- This is the large wheel of the first reduction in a radio-controlled camera car. It takes the motor's torque to the gearbox's layshaft.
- Mate: a hardened steel pinion with 15 teeth, module 1.5, 20°, at 55.5 mm between centres. The ratio is 59 to 15.
- Shaft: a stub of 9.96 mm diameter. Measured from its free end, the pinion's teeth lie from 0 to 10 mm, a 3 mm cross hole at 13.5 mm, and a fixed plate at 18 mm.
- Screw heads stand 4 mm off that plate, from 21 mm off the axis outward.
- A closed cover leaves 47 mm of radius, and 2.5 mm beyond the stub's end.
- Torque: 4.7 N m rated and 9.4 N m peak, reversing at each braking, at up to 3,000 rpm.
- It is greased, and sits beside a hot motor.
- 40 a year. The car is over its mass target, so grams count.

Peak torque puts 9.4 / 0.04425 = 212 N on a tooth. Over 10 mm of width that is 212 / (10 × 1.5 × 0.42) = 34 MPa at the root, and about double with shock at this speed. Plastic would have nothing left in fatigue, while 42CrMo4 bears about 220 MPa reversing.

A solid steel wheel would weigh about 500 g. I recess the outer face between a 16 mm boss and a 76 mm rim, down to a 2.5 mm web, and drill six 22 mm holes. That leaves about 190 g. The rim keeps 4.4 mm under the roots, and 3.5 mm of web stands between the holes.

A 24 mm hub follows the teeth for 7 mm. It carries the cross hole, ends 1 mm short of the plate, and stays inside the screw heads. The 10 mm bore runs the full 17 mm. Blank, recess and holes come first, and the teeth are hobbed last.

The model, in CadQuery:

```python
"""Spur gear. Steel, against the hardened pinion; the teeth get tacky molybdenum disulphide gear grease before the cover goes on."""

import math
import cadquery as cq

MODULE, BACKLASH, GEAR_W = 1.5, 0.2, 10
TEETH = 59
GEAR_HOLES = (22, 25.5, 6)  # they lighten the web: diameter, radius and number
SPUR_BOSS_D, SPUR_RIM_BORE, SPUR_WEB, SPUR_FILLET = 16, 76, 2.5, 1  # the spur gear's outer face is recessed between boss and rim
SPUR_BORE = 10
GEAR_HUB = 7
GEAR_HUB_D = 24


def polar(r, angle):
    return r * math.cos(math.radians(angle)), r * math.sin(math.radians(angle))


def flank(teeth, module, backlash):
    """Points (radius, angle from the tooth's middle) up one involute flank."""
    pitch_r = module * teeth / 2
    base_r, pressure = pitch_r * math.cos(math.radians(20)), math.radians(20)
    half = (math.pi * module / 2 - backlash) / 2 / pitch_r + math.tan(pressure) - pressure
    low, tip = max(base_r, pitch_r - 0.9 * module), pitch_r + module
    radii = [low + (tip - low) * k / 3 for k in range(4)]
    return [(r, math.degrees(half - math.tan(math.acos(base_r / r)) + math.acos(base_r / r))) for r in radii]


def gear(teeth, module=MODULE, backlash=BACKLASH):
    """A 20-degree involute gear with a tooth on +x."""
    up, root, step = flank(teeth, module, backlash), module * (teeth / 2 - 1.25), 360 / teeth
    profile = cq.Workplane("XY").moveTo(*polar(up[0][0], -up[0][1]))
    for k in range(teeth):
        rise = [polar(r, k * step - a) for r, a in up]
        fall = [polar(r, k * step + a) for r, a in up[::-1]]
        gap_end = polar(up[0][0], (k + 1) * step - up[0][1])
        profile = (
            profile.spline(rise[1:], includeCurrent=True)
            .lineTo(*fall[0])
            .spline(fall[1:], includeCurrent=True)
            .threePointArc(polar(root, (k + 0.5) * step), gap_end)
        )
    return profile.close()


hole_d, hole_r, hole_count = GEAR_HOLES

pin = cq.Workplane("XZ", origin=(0, 0, GEAR_W + GEAR_HUB / 2)).circle(3 / 2).extrude(GEAR_HUB_D, both=True)

recess = (
    cq.Workplane("XY")
    .circle(SPUR_RIM_BORE / 2)
    .circle(SPUR_BOSS_D / 2)
    .extrude(GEAR_W - SPUR_WEB)
    .faces(">Z")
    .edges()
    .fillet(SPUR_FILLET)
)

web_holes = (
    cq.Workplane("XY")
    .polarArray(hole_r, 180 / hole_count, 360, hole_count)
    .circle(hole_d / 2)
    .extrude(GEAR_W)
)

result = (
    gear(TEETH)
    .extrude(GEAR_W)
    .faces(">Z")
    .workplane(origin=(0, 0, 0))
    .circle(GEAR_HUB_D / 2)
    .extrude(GEAR_HUB)
    .faces(">Z")
    .workplane(origin=(0, 0, 0))
    .hole(SPUR_BORE)
    .cut(pin)
    .cut(recess)
    .cut(web_holes)
)
```
